A drone's V tail has four ribs in each slope, eight in all, so 800 a year. I'd like them to be the same piece. They stand square to the slope.

From the leading edge inside the skins, y aft: the section is symmetric, 215 mm chord and 21.7 mm thick at y 47. A 10 mm spar tube runs through on the chord line at y 57. Stringers of 4 × 4 mm lie under both skins at y 40, 72, 102 and 132. A 0.7 mm joining strip lines the nose back to y 9. The rear edge bonds to a spar whose front face is at y 160.4. A three-core servo lead, 3 mm wide in all, runs up the slope near y 92.

Air load on a whole slope is about 30 N.

Thirty newtons over four ribs is under 10 N each, so the rib is there to keep the skins in shape. At 800 a year it should be one flat part with no left or right. The symmetric section allows that, as long as the notches match on both sides, so I cut all eight.

It is laser-cut from 3 mm birch plywood, light and easy to bond. The outline lies 0.05 mm inside the skins for glue. The spar hole is 10.2 mm and leaves more than 5 mm of wood above and below. The notches are about 4 mm deep and let the stringers run through.

At y 92 a 9 mm hole passes the lead with room for its plug's wires to be drawn through. An equal hole at y 32 saves weight ahead of the spar. The nose is cut back for the joining strip, and the rear ends square on the spar.

The model, in OpenSCAD:

```openscad
// Tail rib.

$fn = 96;

BOND = 0.05;  // bond line between a frame and its skin
PLY = 3;
STRINGER = [4, 4];
STRINGER_GAP = 0.1;
TAIL_STRINGERS = [40, 72, 102, 132];  // the y of each from the leading edge, on both skins
TAIL_STRIP = [0.7, 9];
STRIP_PLAY = 0.3;
SEAT_PLAY = 0.2;  // a tube bonded in a cut hole
FLAP_CHORD = 43;
FLAP_GAP = 5.6;
FLAP_SPAR = 6;
TAIL_FOIL = [[0.012, 45], [0.08, 20], [0.3, 7], [1.0, 0], [undef, -4.1]];  // radius as a share of the chord, heading at its end
TAIL_CHORD = 215;
TAIL_TUBE = [10, 8];
TAIL_TUBE_Y = 57;
TAIL_WAY = 92;
TAB_PLAY = 0.2;
ARC_STEPS = 16;  // facets in each arc of a section
eps = 0.01;


function polar(r, angle) = [r * cos(angle), r * sin(angle)];

// Centre, radius and the two headings of each arc of one side. The last radius brings the straight run to the trailing edge.
function foil_arcs(foil, chord, i = 0, y = 0, z = 0, was = 90) =
    i == len(foil) ? [] :
    let (
        share = foil[i][0],
        heading = foil[i][1],
        c0 = cos(was), s0 = sin(was),
        c1 = cos(heading), s1 = sin(heading),
        r = share ? share * chord
                  : ((y - chord) * s1 / c1 - z) / (c1 - c0 - (s0 - s1) * s1 / c1)
    )
    concat(
        [[[y + r * s0, z - r * c0], r, was, heading]],
        foil_arcs(foil, chord, i + 1, y + r * (s0 - s1), z + r * (c1 - c0), heading)
    );

function foil_height(foil, chord, y, out = 0) =
    let (
        heights = [
            for (arc = foil_arcs(foil, chord))
                let (centre = arc[0], r = arc[1] + out)
                if (y <= centre[0] + polar(r, arc[3] + 90)[0])
                    centre[1] + sqrt(max(pow(r, 2) - pow(y - centre[0], 2), 0))
        ],
        heading = foil[len(foil) - 1][1]
    )
    len(heights) > 0 ? heights[0] : (y - chord) * tan(heading) + out / cos(heading);

// One side of a section from the nose aft, standing out from the core and ending short of the trailing edge.
function foil_side(foil, chord, out = 0, short = 0) = [
    for (arc = foil_arcs(foil, chord), k = [1 : ARC_STEPS])
        arc[0] + polar(arc[1] + out, arc[2] + (arc[3] - arc[2]) * k / ARC_STEPS + 90),
    [chord - short, foil_height(foil, chord, chord - short, out)]
];

module airfoil(foil, chord, out = 0, short = 0) {
    side = foil_side(foil, chord, out, short);
    polygon(concat(
        [[-out, 0]],
        side,
        [for (i = [len(side) - 1 : -1 : 0]) [side[i][0], -side[i][1]]]
    ));
}

// The nose of a section as a band of that wall, from the leading edge back to its reach.
module nose_band(foil, chord, out, wall, reach) {
    intersection() {
        difference() {
            airfoil(foil, chord, out, chord / 4);
            airfoil(foil, chord, out - wall, chord / 3);
        }
        square([2 * reach, chord], center = true);
    }
}

// What a rib leaves free for the joining strip.
module nose_recess(foil, chord, strip) {
    nose_band(foil, chord, 1, 1 + BOND + strip[0] + STRIP_PLAY, strip[1] + 1);
}

function tail_height(y) = foil_height(TAIL_FOIL, TAIL_CHORD, y, -STRINGER_GAP);

// What a rib leaves free for the stringers that pass it.
module stringer_notches() {
    for (side = [0, 1], y = TAIL_STRINGERS)
        mirror([0, side])
            translate([y, tail_height(y)])
                rotate(atan(tail_height(y + 0.5) - tail_height(y - 0.5)))
                    square([STRINGER[0] + TAB_PLAY, 2 * STRINGER[1] + TAB_PLAY], center = true);
}

module outline() {
    difference() {
        airfoil(TAIL_FOIL, TAIL_CHORD, -BOND, FLAP_CHORD + FLAP_GAP + FLAP_SPAR);
        nose_recess(TAIL_FOIL, TAIL_CHORD, TAIL_STRIP);
        stringer_notches();
        for (hole = [[TAIL_TUBE_Y, TAIL_TUBE[0] + SEAT_PLAY], [TAIL_WAY, 9], [32, 9]])
            translate([hole[0], 0])
                circle(d = hole[1]);
    }
}

rotate([90, 0, 90])
    linear_extrude(PLY, center = true)
        outline();
```
